Under a drone's hull, this part closes the hole through which the power board is serviced, and must let out water that gets in. The hole is 120 mm square with 20 mm corners in a flat 1 mm PC-ABS floor; from its centre, four M4 screws with 16 mm washers stand at 67.2 mm on the x and y axes and carry a camera mount, 22 N each in a 3 g landing, while leg clamps begin at x = 81.5 mm on both sides. A camera screw with a 56 mm wheel stands in the mount, 5 mm below the part's centre, with 6.5 mm of thread through its plate, and must not be able to lift out; 100 are needed a year.

The camera mount's four screws already surround the hole, so they hold the cover too, and it needs no fasteners of its own. It is 152 mm square, which laps the hole by 16 mm and just covers the 16 mm washers. Its edge stays 5.5 mm from the leg clamps. The 36 mm corners keep the lap even round the hole's 20 mm ones.

The part is routed from 1 mm PC-ABS sheet, the same as the floor, so both expand alike. It must not be laser-cut: the polycarbonate chars, and the ABS gives off hydrogen cyanide. A 3 mm cutter makes the outline and all the holes. The screws pull against the posts above, and the cover is only clamped between floor and washer.

Eight 5 mm holes on a 44 mm circle drain and ventilate the board's space. The cover is flat above the camera screw's wheel and stops it after 5 mm, with 1.5 mm of thread still in the plate.

The part in CadQuery (millimetres):

```python
"""Service cover."""

import math
import cadquery as cq

SERVICE_W, SERVICE_CORNER, SERVICE_LAP, SERVICE_COVER_T = 120, 20, 16, 1  # the opening under the power board, and its cover
PAYLOAD_SQUARE = 95
M4_HOLE = 4.5

COVER_W = SERVICE_W + 2 * SERVICE_LAP

result = (
    cq.Workplane("XY")
    .box(COVER_W, COVER_W, SERVICE_COVER_T, centered=(True, True, False))
    .edges("|Z")
    .fillet(SERVICE_CORNER + SERVICE_LAP)
)

# vents and drain
vents = cq.Workplane("XY").polarArray(22, 0, 360, 8).circle(5 / 2).extrude(SERVICE_COVER_T)

payload_holes = (
    cq.Workplane("XY")
    .polarArray(PAYLOAD_SQUARE / math.sqrt(2), 0, 360, 4)
    .circle(M4_HOLE / 2)
    .extrude(SERVICE_COVER_T)
)

result = result.cut(vents).cut(payload_holes)
```
